- Top plate of a 60 g quadcopter, with the radio receiver slung beneath it. Datum: centre of its underside, x left, y aft; mm.
- It lies on four M3 standoffs, 5.5 across flats, at (±9.5, -17.5) and (±11.7, 17.3). M3 x 6 pan head screws, heads 5.6 across, come from above with about 25 N each and need at least 4 of thread.
- Receiver: 12 x 26.8, centred, its chips, 7 square at (1.6, -3.9) and 4 square at (-2.6, 5.4), against the underside. A cable tie 2.5 wide goes round both at y 1.4. A 0.6 wire aerial rises at (0, 12.6) and needs support.
- Keep clear: the receiver's lead, which loops over the left side from x 10 outwards between y -9 and 6; motor and battery leads rising near the centreline aft of y 16; a battery socket whose face is 3.15 from the rear left screw's axis.
- Dry use, 50 a year.

This is a flat plate with light loads, so I print it flat in ABS, 1.4 thick. A 6 mm screw then keeps 4.6 of thread in the standoff.

Four ears of 6 diameter take the screws in 3.3 holes. At the rear left that leaves 0.15 to the battery socket, so the ear cannot grow. Under a 5.6 head, 25 N makes about 2 MPa, which the print bears.

The waist is 16 wide: more than the receiver's 12, and 2 short of the lead that loops over the left side. The rear edge curves in to y 12.6 between the ears, so the motor and battery leads can rise behind it. A small nib there has a 1.2 hole that steadies the aerial.

Two windows, 7.6 wide, lighten the plate. The 6 mm web between them carries the cable tie, and the receiver's chips bear on its edges.

The part in CadQuery (millimetres):

```python
"""Deck."""

from math import cos, radians, sin
import cadquery as cq

FRONT_SCREW, REAR_SCREW = (9.5, -17.5), (11.7, 17.3)
SCREWS = [(side * x, y) for x, y in (FRONT_SCREW, REAR_SCREW) for side in (-1, 1)]
LEAD_IN = 0.3
SCREW_HOLE = 3.3
DECK_T, EAR_D = 1.4, 6
WAIST_HALF, WAIST_FRONT, WAIST_REAR = 8, -7.2, 7.4
FRONT_BAY_Y, REAR_BAY_Y, REAR_BAY_FLAT = -10.8, 12.6, 4
FRONT_EAR, REAR_EAR = (25, 195), (-40, 135)  # where the outer and the inner edge leave each ear
WINDOW_W, WINDOW_R, WINDOWS = 7.6, 0.4, [(-8.5, -1.4), (4.6, 9.7)]
WHIP_Y, WHIP_HOLE, NIB_D = 12.6, 1.2, 3.8


def beside(screw, angle):
    return screw[0] + EAR_D / 2 * cos(radians(angle)), screw[1] + EAR_D / 2 * sin(radians(angle))


front_out, front_in = (beside(FRONT_SCREW, angle) for angle in FRONT_EAR)
rear_out, rear_in = (beside(REAR_SCREW, angle) for angle in REAR_EAR)

# One half of the plate, mirrored
deck = (
    cq.Workplane("XY")
    .moveTo(0, REAR_BAY_Y)
    .lineTo(REAR_BAY_FLAT / 2, REAR_BAY_Y)
    .tangentArcPoint(rear_in, relative=False)
    .lineTo(*rear_out)
    .lineTo(WAIST_HALF, WAIST_REAR)
    .lineTo(WAIST_HALF, WAIST_FRONT)
    .lineTo(*front_out)
    .lineTo(*front_in)
    .lineTo(0, front_in[1])
    .close()
    .extrude(DECK_T)
    .mirror("YZ", union=True)
)

front_bay = (
    cq.Workplane("XY")
    .moveTo(*front_in)
    .threePointArc((0, FRONT_BAY_Y), (-front_in[0], front_in[1]))
    .close()
    .extrude(DECK_T)
)
ears = cq.Workplane("XY").pushPoints(SCREWS).circle(EAR_D / 2).extrude(DECK_T)
nib = cq.Workplane("XY").center(0, WHIP_Y).circle(NIB_D / 2).extrude(DECK_T)
deck = deck.cut(front_bay).union(ears).union(nib)

for front, rear in WINDOWS:
    window = (
        cq.Workplane("XY")
        .center(0, (front + rear) / 2)
        .rect(WINDOW_W, rear - front)
        .extrude(DECK_T)
        .edges("|Z")
        .fillet(WINDOW_R)
    )
    deck = deck.cut(window)

result = (
    deck.faces(">Z")
    .workplane(origin=(0, 0, DECK_T))
    .pushPoints([(0, WHIP_Y)])
    .hole(WHIP_HOLE)
    .faces(">Z")
    .workplane(origin=(0, 0, DECK_T))
    .pushPoints(SCREWS)
    .cskHole(SCREW_HOLE, SCREW_HOLE + 2 * LEAD_IN, 90)
)
```
